Design the lid of a servo's gear room, 45.2 × 24.7 mm in plan from x -10.1, which closes on the case below at z 26.3 (x from the output axis, z from the floor). It holds a 13 × 3.5 bearing with its lower face at z 27.7 under 430 N, lets a Ø6 shaft out, steadies the tops of three fixed pins at z 31.2 (Ø1.5 at (19.51, -4.88) and (18.93, 3.20), Ø2 at (11, 0)), stops their gears at z 29.6, and clears a Ø13 wheel on the first pin up to z 24.3, a Ø13.6 one on the second up to z 29.2 and a Ø14.5 one on the third up to z 27.4. The case's opening is 43.2 × 22.7 mm from x -9.1, its corners cut at 45° by 6.5 mm in front and 5.6 mm behind and rounded to R3.5. Outside, a Ø19.2 disc turns on the shaft, brackets bolt on by M2 at (8.3, ±10.25) and (29, ±10.25) on a face at z 33.9, and M1.6 × 20 screws at (-7.1, ±9.3) and (32.8, ±9.9) run down to threads that begin at z 15. It must come off for service; 3,000 a year.

Bearing and pins need accurate seats in a stiff piece, so I mill it from 6061 and anodise it. The bearing's seat is M7. Above it a Ø10.8 relief keeps the shoulder off the inner ring.

The pins' seats are 0.02 mm over size and countersunk, so the lid slides on and off. A 0.8 mm lip reaches down 1.7 mm into the case. The pins enter over the last 1.6 mm, so the lip is just in the case before they reach their holes. A rib carries all three seats and ends at z 29.6, where it stops the gears; the roof round it is hollowed out for weight.

The bracket's face is a raised deck that stands back to R11.4 from the shaft, 1.8 mm clear of the disc. The front screw heads are sunk, and the rear ones sit in open corner pockets. Above the deck there is a 14 mm wide pad, hollow underneath.

The part in CadQuery (millimetres):

```python
"""Top cover."""

import math
import cadquery as cq

FRONT_X, REAR_X, WIDTH = -10.1, 35.1, 24.7
CORNER_CUT, CORNER_R = 2.7, 2
UPPER_SEAM_Z, UPPER_FACE_Z, UPPER_DECK_Z, PAD_Z = 26.3, 32.4, 33.9, 35
DECK_X, HORN_ROOM_R = 5.6, 11.4  # the deck stands back from the disc
DECK_CORNER_R, DECK_TIP_R = 1, 0.4
PAD_WIDTH = 14
NOOK_X, NOOK_Y, NOOK_R = 30.5, 7.7, 2.1  # open pockets for the rear screws
RECESS_D, RECESS_DEPTH = 10.5, 0.5
EDGE = 0.25  # edge break
LEAD = 0.3  # lead-in of the seats and the lip


class Thread:
    def __init__(self, d, pitch, depth, drilled):
        self.d = d
        self.depth = depth
        self.drilled = drilled
        self.core = round(d - pitch, 2)


MOUNT_Y, MOUNT_FRONT_X, UPPER_MOUNT_X = 10.25, 8.3, 29
MOUNT_THREAD = Thread(2, 0.4, 3.5, 4.3)  # for screws that enter 2.9 at most
MOUNT_MOUTH_D = 2.3
SCREW_HOLE_D = 1.8
FRONT_SCREW, REAR_SCREW = (-7.1, 9.3), (32.8, 9.9)
FRONT_SINK_D, FRONT_SEAT_Z = 4, 30.7
REAR_SINK_D, REAR_SEAT_Z = 3.2, 32  # spot face under the head
WALL, ROOM_R = 1, 3.5
ROOM_FRONT_CUT, ROOM_REAR_CUT = 6.5, 5.6  # corners that are left for the screws
LIP, LIP_PLAY = 0.8, 0.04
UPPER_LIP_Z = 24.6
POCKET_R = 1.7
PIN_RIB_WIDTH = 4.4
LEDGE_Z, CEILING_Z, ATTIC_Z = 27.7, 29.6, 31.4  # top cover: the bearing's boss, the pins' rib, the roof
LOFT_Z = 32.9  # under the deck
DOME_X, DOME_WIDTH, DOME_Z = (22.5, 32.5), 12, 34
POST_D = 3.8
RIB_WIDTH = 5.4


class Gear:
    def __init__(self, module, teeth):
        self.pitch_d = module * teeth


class Pin:
    def __init__(self, d, drilled):
        self.d = d
        self.drilled = drilled  # its seats and its gear, before they are sized


def gear_pair(module, pinion_teeth, wheel_teeth):
    return Gear(module, pinion_teeth), Gear(module, wheel_teeth)


MOTOR_PINION, FIRST_WHEEL = gear_pair(0.3, 9, 42)
FIRST_PINION, SECOND_WHEEL = gear_pair(0.3, 10, 44)
SECOND_PINION, THIRD_WHEEL = gear_pair(0.3, 10, 47)
THIRD_PINION, OUTPUT_GEAR = gear_pair(0.4, 12, 43)
MOTOR_X, ZIGZAG = 25.4, 22  # the second pin stands so many degrees off the centre line
SMALL_PIN, LARGE_PIN = Pin(1.5, 1.35), Pin(2, 1.8)
PIN_TOP_Z = 31.2
PIN_END_GAP = 0.1
PIN_SLIP = 0.02
RUN_OUT = 0.5
SHAFT_HOLE_D = 6.2
BEARING_D = 13
BEARING_WIDTH = 3.5
BEARING_SEAT_D, RELIEF_D, RELIEF_DEPTH = 12.995, 10.8, 0.15  # the shoulder touches the outer ring only
PIN_SEAT_Z = PIN_TOP_Z + PIN_END_GAP


def both_sides(*points):
    return [(x, side * y) for x, y in points for side in (1, -1)]


def polar(centre, radius, degrees):
    return centre[0] + radius * math.cos(math.radians(degrees)), centre[1] + radius * math.sin(math.radians(degrees))


def bearing_of(start, end):
    return math.degrees(math.atan2(end[1] - start[1], end[0] - start[0]))


def centres(pinion, wheel):
    return (pinion.pitch_d + wheel.pitch_d) / 2


def apex(left, left_side, right, right_side):
    """The third corner of a triangle, to the right of the line from left to right."""
    base = math.dist(left, right)
    angle = math.degrees(math.acos((left_side**2 + base**2 - right_side**2) / (2 * left_side * base)))
    return polar(left, left_side, bearing_of(left, right) - angle)


OUTPUT_AT, MOTOR_AT = (0, 0), (MOTOR_X, 0)
THIRD_AT = (centres(THIRD_PINION, OUTPUT_GEAR), 0)
SECOND_AT = polar(THIRD_AT, centres(SECOND_PINION, THIRD_WHEEL), ZIGZAG)
FIRST_AT = apex(SECOND_AT, centres(FIRST_PINION, SECOND_WHEEL), MOTOR_AT, centres(MOTOR_PINION, FIRST_WHEEL))
PEDESTALS = [FIRST_AT, SECOND_AT]
PINS = [(SMALL_PIN, PEDESTALS), (LARGE_PIN, [THIRD_AT])]
UPPER_MOUNTS = both_sides((MOUNT_FRONT_X, MOUNT_Y), (UPPER_MOUNT_X, MOUNT_Y))


def mirrored(*points):
    """An outline that is symmetric about x, from the corners of its +y half, front to rear."""
    corners = [(x, -y) for x, y in points] + list(reversed(points))
    return cq.Sketch().face(cq.Wire.makePolygon([cq.Vector(x, y, 0) for x, y in corners], close=True))


def case_outline():
    side = WIDTH / 2
    outline = mirrored((FRONT_X, side - CORNER_CUT), (FRONT_X + CORNER_CUT, side), (REAR_X, side))
    return outline.vertices().fillet(CORNER_R).reset()


def room_outline(inset):
    """The eight-sided room inside the case's walls; the lip and the hollows follow it."""
    front, rear, side = FRONT_X + WALL, REAR_X - WALL, WIDTH / 2 - WALL
    outline = mirrored((front, side - ROOM_FRONT_CUT), (front + ROOM_FRONT_CUT, side), (rear - ROOM_REAR_CUT, side), (rear, side - ROOM_REAR_CUT))
    wall = outline.vertices().fillet(ROOM_R).reset().faces().vals()[0].outerWire()
    return cq.Sketch().face(wall.offset2D(-inset)[0])


def band(span, width=WIDTH):
    """A rectangle on the centre line, between two values of x."""
    return cq.Sketch().push([(sum(span) / 2, 0)]).rect(span[1] - span[0], width).reset()


def upper_deck_outline():
    side = WIDTH / 2
    nook_corners = cq.selectors.BoxSelector((NOOK_X - 1, -NOOK_Y - 1, -1), (NOOK_X + 1, NOOK_Y + 1, 1))
    return (
        mirrored((DECK_X, side), (NOOK_X, side), (NOOK_X, NOOK_Y), (REAR_X, NOOK_Y))
        .vertices(nook_corners)
        .fillet(NOOK_R)
        .reset()
        .vertices(">X or ((>Y or <Y) and (not <X))")
        .fillet(DECK_CORNER_R)
        .reset()
        .circle(HORN_ROOM_R, mode="s")
        .vertices("<X")
        .fillet(DECK_TIP_R)
        .reset()
    )


def pad_outline():
    return (
        band((DECK_X, REAR_X), PAD_WIDTH)
        .circle(HORN_ROOM_R, mode="s")
        .vertices("<Y or >Y")
        .fillet(DECK_CORNER_R)
        .reset()
    )


def pocket(room, *standing):
    """A room less the posts and bosses that stand in it, with the round corners that an end mill leaves; scraps of room stay full."""
    outline = cq.Sketch().face(room)
    for obstacle in standing:
        outline.face(obstacle, mode="s")
    rounded = cq.Sketch()
    for field in outline.clean().faces().vals():
        if field.Area() > (4 * POCKET_R) ** 2:
            for path in field.outerWire().offset2D(-POCKET_R):
                rounded.face(path.offset2D(POCKET_R)[0])
    return rounded


def posts(places):
    """Posts that stand against the side walls."""
    return cq.Sketch().push([(x, y + math.copysign(POST_D / 2, y)) for x, y in places]).slot(POST_D, POST_D, 90).reset()


def ribs(width, *points):
    """Round-ended ribs from each point to the next."""
    outline = cq.Sketch()
    for start, end in zip(points, points[1:]):
        middle = ((start[0] + end[0]) / 2, (start[1] + end[1]) / 2)
        outline.push([middle]).slot(math.dist(start, end), width, bearing_of(start, end)).reset()
    return outline


def bearing_boss():
    """The boss round an output bearing, tied to the front wall."""
    return ribs(RIB_WIDTH, (FRONT_X, 0), OUTPUT_AT).circle(BEARING_D / 2 + WALL)


def vault_outline():
    """Room in the top cover for the second wheel."""
    return pocket(room_outline(LIP_PLAY + LIP), posts(UPPER_MOUNTS), bearing_boss())


def attic_outline(*standing):
    """Room in the top cover round the rib that carries the pins."""
    return pocket(room_outline(LIP_PLAY + LIP), posts(UPPER_MOUNTS), bearing_boss(), ribs(PIN_RIB_WIDTH, OUTPUT_AT, THIRD_AT, SECOND_AT, FIRST_AT), *standing)


def loft_outline():
    """The part of the attic that lies under the deck."""
    return attic_outline(band((FRONT_X, HORN_ROOM_R + WALL)), band((NOOK_X - WALL, REAR_X)))


def dome_outline():
    """Room under the label pad."""
    return band(DOME_X, DOME_WIDTH).vertices().fillet(ROOM_R).reset()


def level(z, outline):
    return cq.Workplane("XY", origin=(0, 0, z)).placeSketch(outline)


def tapped(thread, mouth_d):
    """A blind tapped hole from z = 0 downward, with the drill's point and a 90 degree lead-in."""
    return (
        cq.Workplane("XZ")
        .polyline([
            (0, 0),
            (mouth_d / 2, 0),
            (thread.d / 2, -(mouth_d - thread.d) / 2),
            (thread.d / 2, -thread.depth),
            (thread.core / 2, -thread.depth),
            (thread.core / 2, -thread.drilled),
            (0, -thread.drilled - thread.core / 2 * math.tan(math.radians(20))),
        ])
        .close()
        .revolve(360, (0, 0, 0), (0, 1, 0))
    )


def pin_seat(pin, diameter, depth):
    """From z = 0 upward: sized to a depth, and drilled on beyond it."""
    return (
        cq.Workplane("XZ")
        .polyline([
            (0, 0),
            (diameter / 2 + LEAD, 0),
            (diameter / 2, LEAD),
            (diameter / 2, depth),
            (pin.drilled / 2, depth),
            (pin.drilled / 2, depth + RUN_OUT),
            (0, depth + RUN_OUT),
        ])
        .close()
        .revolve(360, (0, 0, 0), (0, 1, 0))
    )


def raised(outline, low_z, high_z):
    """A step of the top cover, with its upper edge broken."""
    return level(low_z, outline).extrude(high_z - low_z).faces(">Z").edges().chamfer(EDGE)


cover = (
    level(UPPER_LIP_Z, room_outline(LIP_PLAY))
    .extrude(UPPER_SEAM_Z - UPPER_LIP_Z)
    .faces("<Z")
    .edges()
    .chamfer(LEAD)
    .union(raised(case_outline(), UPPER_SEAM_Z, UPPER_FACE_Z))
    .union(raised(upper_deck_outline(), UPPER_FACE_Z - EDGE, UPPER_DECK_Z))
    .union(raised(pad_outline(), UPPER_DECK_Z - EDGE, PAD_Z))
    .cut(cq.Workplane("XY", origin=(0, 0, UPPER_FACE_Z)).circle(RECESS_D / 2).extrude(-RECESS_DEPTH))
)

# gear room
for outline, top_z in ((room_outline(LIP_PLAY + LIP), LEDGE_Z), (vault_outline(), CEILING_Z), (attic_outline(), ATTIC_Z), (loft_outline(), LOFT_Z), (dome_outline(), DOME_Z)):
    cover = cover.cut(level(UPPER_LIP_Z, outline).extrude(top_z - UPPER_LIP_Z))

# seat of the upper bearing
for diameter, depth in ((BEARING_SEAT_D, BEARING_WIDTH), (RELIEF_D, BEARING_WIDTH + RELIEF_DEPTH), (SHAFT_HOLE_D, UPPER_FACE_Z - LEDGE_Z)):
    cover = cover.cut(cq.Workplane("XY", origin=(0, 0, LEDGE_Z)).circle(diameter / 2).extrude(depth))
cover = cover.edges(cq.selectors.NearestToPointSelector((0, 0, LEDGE_Z))).chamfer(LEAD)

# seats of the gear pins
for pin, places in PINS:
    seat = pin_seat(pin, pin.d + PIN_SLIP, PIN_SEAT_Z - CEILING_Z)
    for x, y in places:
        cover = cover.cut(seat.translate((x, y, CEILING_Z)))

# case screws and mounting holes
for screw, sink_d, seat_z in ((FRONT_SCREW, FRONT_SINK_D, FRONT_SEAT_Z), (REAR_SCREW, REAR_SINK_D, REAR_SEAT_Z)):
    cover = (
        cover.copyWorkplane(cq.Workplane("XY", origin=(0, 0, UPPER_FACE_Z)))
        .pushPoints(both_sides(screw))
        .cboreHole(SCREW_HOLE_D, sink_d, UPPER_FACE_Z - seat_z)
    )
mount_hole = tapped(MOUNT_THREAD, MOUNT_MOUTH_D)
for x, y in UPPER_MOUNTS:
    cover = cover.cut(mount_hole.translate((x, y, UPPER_DECK_Z)))

result = cover
```
